Behind this door in the rear of a round robot's base are fuses, a power board and the battery. The doorway is 180 mm wide and 118 mm high with 8 mm corners, centred 74 mm above the cover's foot, in a white cover whose outer radius is 200 mm at the foot and shrinks by 0.6 degrees upward; the door should continue that surface. It is carried by the flat face of an insulating block, 186 mm behind the robot's axis, with M4 threads 47 mm either side of the middle at heights of 41 and 64 mm, and it must let a charging station's pins reach two 20 mm contacts, 18 mm either side of the middle at a height of 55 mm, with a beacon receiver between them. It sees splashes, wiping and the odd knock; 600 a year, and plastics can't be painted.

The door has to match a curved, white, unpainted cover, so I mould it in white ABS with the same 3 mm wall and the same 0.6 degree slope. It is pulled straight rearward. Its edges therefore taper by 1 degree, and the gap to the doorway grows from about 0.5 mm at the sides to 0.9 mm in the middle.

The block's face is flat and the door is round, so four bosses, 12.5 mm across, bridge the space between them. Each screw head bears on 3 mm of plastic at the bottom of an 8.6 mm well. At 47 mm from the middle the outer surface lies about 8 mm in front of the block, so the heads stay below it.

The bosses must stay below it too. If they simply ended flat, 6.5 mm from the block, they would break through at their outer edges: there, 53 mm from the middle, the door's surface is only 6.0 to 6.3 mm from the block. A crescent of each boss would stand proud of the door, by 0.5 mm on the upper pair and 0.2 mm on the lower. So I cut them off at the middle of the door's 3 mm wall, and the outer surface runs on unbroken up to the wells.

A window of 76 × 32 mm with 8 mm corners opens round the contacts. They span 56 mm, which leaves 10 mm at each side for a robot that docks off centre. Its walls flare outward by 1 degree, so the same mould pull forms them.

The model, in CadQuery:

```python
"""Base door. Lies flush in the base shell, on four bosses that are screwed to the contact block."""

from math import atan2, degrees, radians, tan
import cadquery as cq

WALL = 3  # moulded shells
DRAFT = 0.6
CLEAR = {3: 3.4, 4: 4.5, 5: 5.5, 6: 6.6}  # ISO 273 medium clearance holes


def lean(height, angle=DRAFT):
    """How far a drafted wall leans over a height."""
    return height * tan(radians(angle))


def both_sides(*points):
    return [(side * x, y) for x, y in points for side in (1, -1)]


BASE_R = 200
BASE_Z = 50
BASE_H = 142
DOOR_Z, DOOR_W, DOOR_H, DOOR_GAP = 124, 180, 118, 0.5  # rear door to fuses, power board and battery
DOOR_SCREWS, DOOR_BOSS, DOOR_SEAT = both_sides((47, 91), (47, 114)), 12.5, 8.6  # x and height
DOCK_Z, DOCK_W, DOCK_H = 105, 76, 32  # the door's window for the charging dock's pins
BLOCK_Y = 186


def spun(*points):
    """A body of revolution about z, from (radius, height) corners."""
    return cq.Workplane("XZ").polyline(points).close().revolve(360, (0, 0), (0, 1))


def rounded(width, height, radius):
    return cq.Sketch().rect(width, height).vertices().fillet(radius)


def facing_rear(y, z=0):
    return cq.Workplane(cq.Plane(origin=(0, y, z), xDir=(-1, 0, 0), normal=(0, 1, 0)))


def door_outline(inset=0):
    return rounded(DOOR_W - 2 * inset, DOOR_H - 2 * inset, 8 - inset)


def base_body(inset=0):
    return spun((0, 0), (BASE_R - inset, 0), (BASE_R - inset - lean(BASE_H), BASE_H), (0, BASE_H))


def door_prism():
    outline = door_outline(DOOR_GAP - lean(10, 1))
    return facing_rear(165, DOOR_Z - BASE_Z).placeSketch(outline).extrude(40, taper=1)


def door_bosses(y):
    return facing_rear(y, -BASE_Z).pushPoints(DOOR_SCREWS)


bosses = (
    door_bosses(BLOCK_Y)
    .circle(DOOR_BOSS / 2)
    .extrude(6.5, taper=-degrees(atan2(0.15, 6.5)))
    .intersect(base_body(WALL / 2))  # keeps their ends within the door's wall
)

holes = door_bosses(BLOCK_Y).circle(CLEAR[4] / 2).extrude(WALL)
seats = door_bosses(BLOCK_Y + WALL).circle(DOOR_SEAT / 2).extrude(10, taper=-degrees(atan2(0.2, 10)))
dock_window = (
    facing_rear(BLOCK_Y, DOCK_Z - BASE_Z)
    .placeSketch(rounded(DOCK_W, DOCK_H, 8))
    .extrude(20, taper=-1)
)

door = (
    base_body()
    .cut(base_body(WALL))
    .union(bosses)
    .cut(holes)
    .cut(seats)
    .intersect(door_prism())
    .cut(dock_window)
)

result = door
```
